A model-aircraft servo hangs by this part from a rail face at height 17 mm, on two 2 mm screws 8.6 and 19.4 mm either side of the output axis; heights are from the servo's underside. Below 17 is a case 22.8 x 12 mm, its middle 5.4 mm from the axis toward the farther screw, with four 1.35 mm holes on a 19.8 x 9 mm rectangle about that middle, and a lip 0.5 mm inside its outline that rises to 17.6. It covers gears up to 9.9 mm across, to 19.4 on the output axis and 21.3 on a pin axis 5.85 mm away, where a 3.4 mm one reaches 25.4, holds a 5 x 8 x 2 bearing from 25.35 (160 N sideways), steadies the 1 mm pin's end at 27.3 (42 N), and stops a half-toothed output gear, 9.42 mm across from 21.65 to 25.25, at 70 degrees each way against 0.25 N m. The output's 5 mm shaft leaves through the top, where a 10 x 6 x 0.1 mm label also lies, its middle 12.2 mm from the axis toward the farther screw. Yearly need: 100,000.

Bearing, pin and stop all load one small tower, so I mould it in one piece with the tabs, in PA6-GF30. Every seat opens downward and one core forms them.

The bearing enters from below into an 8.02 mm seat, whose shoulder touches only the outer ring. The pin's end has a 1.02 mm blind hole, with 0.3 mm above it for length tolerance. A rib beside the output gear meets its end teeth: 57 N on about 2.1 mm² is 27 MPa, so no separate stop is needed.

Walls are mostly 1 mm, thinned to about 0.86 mm beside the two large gears, because the outline leaves no more. Along the sides, the lowest 0.6 mm is a skirt only 0.45 mm thick, which laps the lip of the case below. The tabs are 2.3 mm thick, with 2.1 mm holes slotted to the ends. Four posts have 1 mm pilots in which 1.2 mm screws from below form their thread.

CAD program (CadQuery, mm):

```python
"""Top case."""

import math
import cadquery as cq

CASE_L, CASE_W, CORNER_R = 23, 12.2, 1  # at the lower seam, where it is widest
CASE_Y = -5.4  # middle of the case
DRAFT = 0.5
WALL = 1
LOW_SEAM = 4
DECK = 17  # upper seam, and underside of the tabs
SHOULDER, TOWER_TOP = 23.6, 28.2
EDGE_R, SHOULDER_BEVEL, TOWER_BLEND = 0.4, 0.9, 0.2
TOWER_R, LOBE_R = 5.7, 2.9
TAB_SPAN, TAB_T, TAB_EDGE_R = 33, 2.3, 0.3
MOUNT_PITCH, MOUNT_HOLE, MOUNT_SLOT = 28, 2.1, 1.2  # 9 g servo bay: two 2 mm screws, 28 apart
LABEL_W, LABEL_L, LABEL_R, LABEL_T, LABEL_Y = 10, 6, 0.5, 0.1, -12.2
LIP_H = 0.6
SKIRT = 0.45
INNER_R = 0.3
LEAD_IN = 0.2
SCREW_L = 20
SCREW_PILOT = 1
SCREW_CLEAR = 1.35
SCREW_SINK = 0.7
SCREW_X = 4.5
SCREW_Y = 9.9
POST_R = 1.3
SCREWS = [(i * SCREW_X, CASE_Y + j * SCREW_Y) for j in (1, -1) for i in (1, -1)]
MODULE = 0.3
PAIR_TEETH, BACKLASH = 39, 0.015


class Gear:
    def __init__(self, teeth, shift, addendum, angle, backlash=BACKLASH):
        self.teeth, self.shift, self.addendum, self.angle, self.backlash = teeth, shift, addendum, angle, backlash


PINIONS = [Gear(7, 0.55, 0.85, 20), Gear(7, 0.55, 0.85, 20), Gear(9, 0.55, 0.85, 20), Gear(9, 0.3, 0.9, 25)]  # motor, gears 1 to 3
WHEELS = {n: Gear(PAIR_TEETH - driver.teeth, -driver.shift, 1, driver.angle) for n, driver in enumerate(PINIONS, 1)}  # 4 is the output
CENTRES = MODULE * PAIR_TEETH / 2
PIN_Y = -CENTRES
WHEEL_T = {1: 0.8, 2: 1, 3: 1.5, 4: 3.6}
PIN_D = 1
PIN_L = 14
PIN_Z = 13.3
PIN_ROOM = 0.3  # over the pin's end, for the js14 length of DIN 6325
PAD_H, WHEEL_GAP, END_PLAY, PLAY = 0.15, 0.4, 0.1, 0.05  # the wheels' faces stay apart through all of the end play
THRUST_H = 0.15
WHEEL_Z = {n: DECK + PAD_H + sum(WHEEL_T[k] + WHEEL_GAP for k in range(1, n)) for n in WHEELS}
GEAR_TOP = WHEEL_Z[4] + WHEEL_T[4]
PINION_L = {1: WHEEL_Z[3] - PLAY - WHEEL_Z[1], 2: WHEEL_Z[4] - END_PLAY - WHEEL_Z[2], 3: GEAR_TOP + THRUST_H - WHEEL_Z[3]}
STACK_PLAY = 0.2  # end play of gears 1 and 3 together, between the deck's pad and the lobe's ceiling
ROOM_TOP = WHEEL_Z[1] + PINION_L[1] + PINION_L[3] + STACK_PLAY
WHEEL_ROOM_R, TOWER_ROOM_R, LOBE_ROOM_R = 5.1, 4.85, 1.95
BEARING_D = 8
BEARING_W = 2
BEARING_RINGS = (5.9, 7.1)  # inner ring's outside, outer ring's inside
TOWER_HOLE = 5.4
COLLAR_H = 0.1
BEARING_Z = GEAR_TOP + COLLAR_H
SECTOR_TEETH = 15
STOP_R = 4.1  # inside of the stop rib in the tower, which the bearing passes
STOP_ANGLE = 70
SLIP = 0.02
TIP_ROOM = 0.6


def level(z, y=0):
    return cq.Workplane("XY", origin=(0, y, z))


def tip_d(gear):
    return MODULE * (gear.teeth + 2 * gear.addendum + 2 * gear.shift)


def drafted(z):
    """How far the draft has moved the case's walls inwards at height z."""
    return abs(z - LOW_SEAM) * math.tan(math.radians(DRAFT))


def rounded(width, length, r):
    return cq.Sketch().rect(width, length).vertices().fillet(r)


def case_plan(z, inset=0, length=CASE_L):
    """The case's outline at height z, drafted both ways from the lower seam."""
    inset += drafted(z)
    return level(z, CASE_Y).placeSketch(rounded(CASE_W - 2 * inset, length - 2 * inset, max(CORNER_R - inset, INNER_R)))


def polar(r, angle):
    return r * math.cos(angle), r * math.sin(angle)


def half_tooth(gear, r):
    """The angle from a tooth's middle to its involute flank at radius r."""
    angle, pitch_r = math.radians(gear.angle), MODULE * gear.teeth / 2
    thickness = MODULE * (math.pi / 2 + 2 * gear.shift * math.tan(angle)) - gear.backlash
    roll = math.acos(min(pitch_r * math.cos(angle) / r, 1))
    return thickness / (2 * pitch_r) + math.tan(angle) - angle - math.tan(roll) + roll


def sector_end(r):
    """The angle from the middle of the output's teeth to the outer flank of the last one, at radius r."""
    return math.pi * (SECTOR_TEETH - 1) / WHEELS[4].teeth + half_tooth(WHEELS[4], r)


def tower_plan(z, grow=0):
    """Tower and lobe, with rounded inner corners centred on (+-x, y)."""
    tower_r, lobe_r = TOWER_R + EDGE_R, LOBE_R + EDGE_R
    y = (tower_r**2 - lobe_r**2 + PIN_Y**2) / (2 * PIN_Y)
    x = math.sqrt(tower_r**2 - y**2)
    k, m = (TOWER_R + grow) / tower_r, (LOBE_R + grow) / lobe_r
    tower_x, tower_y = x * k, y * k
    lobe_x, lobe_y = x * m, PIN_Y + (y - PIN_Y) * m
    return (
        level(z)
        .moveTo(tower_x, tower_y)
        .threePointArc((0, TOWER_R + grow), (-tower_x, tower_y))
        .tangentArcPoint((-lobe_x, lobe_y), relative=False)
        .threePointArc((0, PIN_Y - LOBE_R - grow), (lobe_x, lobe_y))
        .tangentArcPoint((tower_x, tower_y), relative=False)
        .close()
    )


lip_top, ceiling = DECK + LIP_H, SHOULDER - WALL
seat_r, seat_top = (BEARING_D + SLIP) / 2, BEARING_Z + BEARING_W + END_PLAY

# Tabs, body with its bevelled end, blends at the tabs' roots, tower and lobe with a blend at their foot
case = case_plan(DECK, length=TAB_SPAN).extrude(TAB_T, taper=DRAFT).faces(">Z").edges().fillet(TAB_EDGE_R)

bevel_y = CASE_Y - CASE_L / 2 + drafted(SHOULDER) + SHOULDER_BEVEL
bevel = (
    cq.Workplane("YZ")
    .polyline([
        (bevel_y + WALL, SHOULDER + WALL),
        (bevel_y - 2 * WALL, SHOULDER + WALL),
        (bevel_y - 2 * WALL, SHOULDER - 2 * WALL),
    ])
    .close()
    .extrude(CASE_W, both=True)
)
body = case_plan(DECK).extrude(SHOULDER - DECK, taper=DRAFT).cut(bevel)
body = body.edges().filter(lambda edge: edge.Center().z > ceiling).fillet(EDGE_R)
case = case.union(body)

for end in (1, -1):
    y, z = CASE_Y + end * (CASE_L / 2 - drafted(DECK + TAB_T + TAB_EDGE_R)), DECK + TAB_T
    sag = TAB_EDGE_R * (1 - math.sqrt(0.5))
    blend = (
        cq.Workplane("YZ")
        .moveTo(y, z + TAB_EDGE_R)
        .lineTo(y - end * WALL, z)
        .lineTo(y + end * TAB_EDGE_R, z)
        .threePointArc((y + end * sag, z + sag), (y, z + TAB_EDGE_R))
        .close()
        .extrude(CASE_W / 2 - CORNER_R, both=True)
    )
    case = case.union(blend)

tower = tower_plan(SHOULDER).extrude(TOWER_TOP - SHOULDER, taper=DRAFT).faces(">Z").edges().fillet(EDGE_R)
tower = tower.union(tower_plan(SHOULDER, TOWER_BLEND + SLIP).extrude(-WALL))
foot = tower.faces("|Z").faces(">Z[1]").val().innerWires()[0].Edges()
tower = tower.newObject(foot).fillet(TOWER_BLEND)
case = case.union(tower)

# Slotted mounting holes, and the label's recess
case = case.cut(
    level(DECK, CASE_Y).pushPoints([(0, MOUNT_PITCH / 2), (0, -MOUNT_PITCH / 2)]).circle(MOUNT_HOLE / 2).extrude(TAB_T)
)
case = case.cut(
    level(DECK, CASE_Y)
    .pushPoints([(0, TAB_SPAN / 2), (0, -TAB_SPAN / 2)])
    .rect(MOUNT_SLOT, TAB_SPAN - MOUNT_PITCH)
    .extrude(TAB_T)
)
case = case.cut(
    level(SHOULDER - LABEL_T, LABEL_Y)
    .placeSketch(rounded(LABEL_W + LEAD_IN, LABEL_L + LEAD_IN, LABEL_R + LEAD_IN / 2))
    .extrude(LABEL_T)
)

# Gear room with four screw posts; the walls are thinned beside the two large wheels
case = case.cut(case_plan(DECK, SKIRT).extrude(LIP_H))
case = case.cut(case_plan(lip_top, WALL).extrude(ceiling - lip_top, taper=DRAFT))
post = rounded(2 * POST_R, 2 * POST_R, POST_R - INNER_R)
for x, y in SCREWS:
    case = case.union(
        cq.Workplane("XY", origin=(x, y, lip_top)).placeSketch(post).extrude(ceiling - lip_top, taper=-DRAFT)
    )
for y in (0, PIN_Y):
    case = case.cut(level(DECK, y).circle(WHEEL_ROOM_R).extrude(WHEEL_Z[3] + WHEEL_GAP - DECK))
case = case.cut(level(DECK).circle(TOWER_ROOM_R).extrude(ROOM_TOP - DECK))
case = case.cut(
    level(lip_top).pushPoints(SCREWS).circle(SCREW_PILOT / 2).extrude(SCREW_SINK + SCREW_L + TIP_ROOM - lip_top)
)
for x, y in SCREWS:
    case = case.cut(cq.Solid.makeCone(SCREW_CLEAR / 2, SCREW_PILOT / 2, 2 * LEAD_IN, cq.Vector(x, y, lip_top)))

# Room for the last pinion in the lobe, and the gear pin's upper seat
case = case.cut(level(DECK, PIN_Y).circle(LOBE_ROOM_R).extrude(ROOM_TOP - DECK))
case = case.cut(level(ROOM_TOP, PIN_Y).circle((PIN_D + SLIP) / 2).extrude(PIN_Z + PIN_L + PIN_ROOM - ROOM_TOP))
case = case.cut(cq.Solid.makeCone(PIN_D / 2 + LEAD_IN, PIN_D / 2, LEAD_IN, cq.Vector(0, PIN_Y, ROOM_TOP)))

# Bearing seat, whose shoulder touches the outer ring only
seat = (
    cq.Workplane("XZ")
    .polyline([
        (0, ROOM_TOP),
        (STOP_R, ROOM_TOP),
        (seat_r, ROOM_TOP + LEAD_IN),
        (seat_r, seat_top),
        (BEARING_RINGS[1] / 2, seat_top),
        (BEARING_RINGS[1] / 2, seat_top + COLLAR_H),
        (TOWER_HOLE / 2, seat_top + COLLAR_H),
        (TOWER_HOLE / 2, TOWER_TOP),
        (0, TOWER_TOP),
    ])
    .close()
    .revolve(360, (0, 0), (0, 1))
)
case = case.cut(seat)

# Stop rib: the output's end teeth lie flat on its flanks, over their whole width
flank = [polar(r, sector_end(r) + math.radians(STOP_ANGLE - 90)) for r in (STOP_R, tip_d(WHEELS[4]) / 2)]
(x0, y0), (x1, y1) = flank
slope = (x1 - x0) / (y1 - y0)
front = (x0 - slope * LEAD_IN, y0 - LEAD_IN)
back = (x1 + slope * (WHEEL_ROOM_R - y1), WHEEL_ROOM_R)
rib_h = ROOM_TOP - WHEEL_Z[4]
rib = (
    level(ROOM_TOP)
    .polyline([front, back, (-back[0], back[1]), (-front[0], front[1])])
    .close()
    .extrude(-rib_h, taper=DRAFT)
    .cut(cq.Solid.makeCone(STOP_R + rib_h * math.tan(math.radians(DRAFT)), STOP_R, rib_h, cq.Vector(0, 0, WHEEL_Z[4])))
)
case = case.union(rib)
case = case.cut(cq.Solid.makeCone(STOP_R + 2 * LEAD_IN, STOP_R - LEAD_IN, 3 * LEAD_IN, cq.Vector(0, 0, WHEEL_Z[4])))

result = case
```
